We need the front half of a toy's removable battery. Datum: middle of the robot's box, y up, z forward from the joint with the battery's back half.

The bay is 51.4 mm wide and runs from y=-32.2 to 44.2; the battery must end flush with the box at z=22.55. Inside lie two cells, together 34 x 51.5 x 12, centred at y=14 on the joint plane, under a foam pad 13 mm thick when free. A 44 x 15 board is centred at y=-21.5, z=6 to 7.

The back half has a lip 1.2 high, set 1.28 in from the battery's outline, and bosses ending at z=2 at (±21, 33) and (±21, -9). Through these come 2.2 mm screws, as far as z=8.7. As the battery drops in, three fixed blades, 0.8 thick and 3.55 high, enter its lower end at x=0 and ±4 and stop at y=-23.5.

Children grip it by the edges with their fingers. Indoors; 50,000 a year.

A plain cup does this, open toward the joint, so it draws from a two-part mould. I take ABS with 1.2 mm walls. Outside it is 51.1 x 76 mm and 22.55 deep, a little under the bay's size.

The face is 1.2 mm thick, so the foam has 22.55 - 1.2 - 12 = 9.35 mm. The 13 mm pad is squeezed by 28% and holds the cells down, yet leaves them room to swell.

Fingers need a hold on a flush face. Bevelled grips, 0.8 mm deep, run along all four edges. The face is 1.8 mm thick in a band round its rim, which leaves 1.0 under the grips.

Four 4.8 mm posts come down from the face to meet the back half's bosses at z=2, with 1.8 mm pilot holes. Three slots, 1.6 wide, are cut into the lower wall from the rim, so the blades pass with 0.4 mm on each side.

The part in CadQuery (millimetres):

```python
"""Battery case. x and y are the brief's, but z starts 8.95 behind the joint: the joint lies at z=8.95 and the face at z=31.5."""

import cadquery as cq

DRAFT = 0.6
SCREW_PILOT = 1.7
BOX = 88.4
BOX_FRONT = 31.5
BAY_W = 51.4
BAY_END = -32.2
BAY_FLOOR = 7.5
BLADES = (4, 0, -4)
BLADE_Y = -26
BLADE_L = 5
BLADE_TOP = 12.5
BATTERY_PLAY, BATTERY_LID, BATTERY_WALL = 0.35, 1.3, 1.2
BATTERY_Z = BAY_FLOOR + 0.15
BATTERY_SEAM = BATTERY_Z + BATTERY_LID
CASE_BOSSES, CASE_BOSS_Z = [(x, y) for x in (21, -21) for y in (33, -9)], BATTERY_Z + 3.3


def level(z):
    return cq.Workplane("XY", origin=(0, 0, z))


def finger_notches():
    """Bevelled grips along the battery's edges."""
    grip = (
        cq.Workplane("XY")
        .polyline([(-16, 0), (-13, -1.9), (13, -1.9), (16, 0), (13, 1.9), (-13, 1.9)])
        .close()
        .extrude(-0.8, taper=55)
    )
    grips = cq.Workplane("XY")
    for x, y, turn in ((BAY_W / 2, 7, 90), (-BAY_W / 2, 7, 90), (0, BAY_END, 0), (0, BOX / 2 - 0.3, 0)):
        grips = grips.add(grip.rotate((0, 0, 0), (0, 0, 1), turn).translate((x, y, BOX_FRONT)))
    return grips


def battery_outline(z, inset=0):
    half = BAY_W / 2 - BATTERY_PLAY + 0.2 - inset
    y0, y1 = BAY_END + BATTERY_PLAY + inset, BOX / 2 - 0.1 - inset
    sketch = cq.Sketch().rect(2 * half, y1 - y0).vertices().fillet(max(3.4 - inset, 1))
    return cq.Workplane("XY", origin=(0, (y0 + y1) / 2, z)).placeSketch(sketch)


def blade_slots(z0, z1):
    y0, y1 = BAY_END, BLADE_Y + BLADE_L / 2 + 0.5
    return (
        level(z0)
        .pushPoints([(x, (y0 + y1) / 2) for x in BLADES])
        .rect(1.6, y1 - y0)
        .extrude(z1 - z0, taper=DRAFT)
    )


high = BOX_FRONT - BATTERY_SEAM
ceiling = BOX_FRONT - BATTERY_WALL + 0.1
bosses = level(ceiling).pushPoints(CASE_BOSSES).circle(4.8 / 2).extrude(CASE_BOSS_Z - ceiling, taper=DRAFT)
pilots = level(CASE_BOSS_Z).pushPoints(CASE_BOSSES).circle((SCREW_PILOT + 0.1) / 2).extrude(16, taper=DRAFT)

result = (
    battery_outline(BATTERY_SEAM)
    .extrude(high, taper=DRAFT)
    .faces(">Z")
    .edges()
    .chamfer(0.4)
    .cut(finger_notches())
    .cut(battery_outline(BATTERY_SEAM, BATTERY_WALL).extrude(high - BATTERY_WALL - 0.6, taper=DRAFT))
    .cut(battery_outline(BOX_FRONT - BATTERY_WALL - 0.6, 3).extrude(0.6))
    .cut(blade_slots(BATTERY_SEAM, BLADE_TOP + 0.4))
    .union(bosses)
    .cut(pilots)
)
```
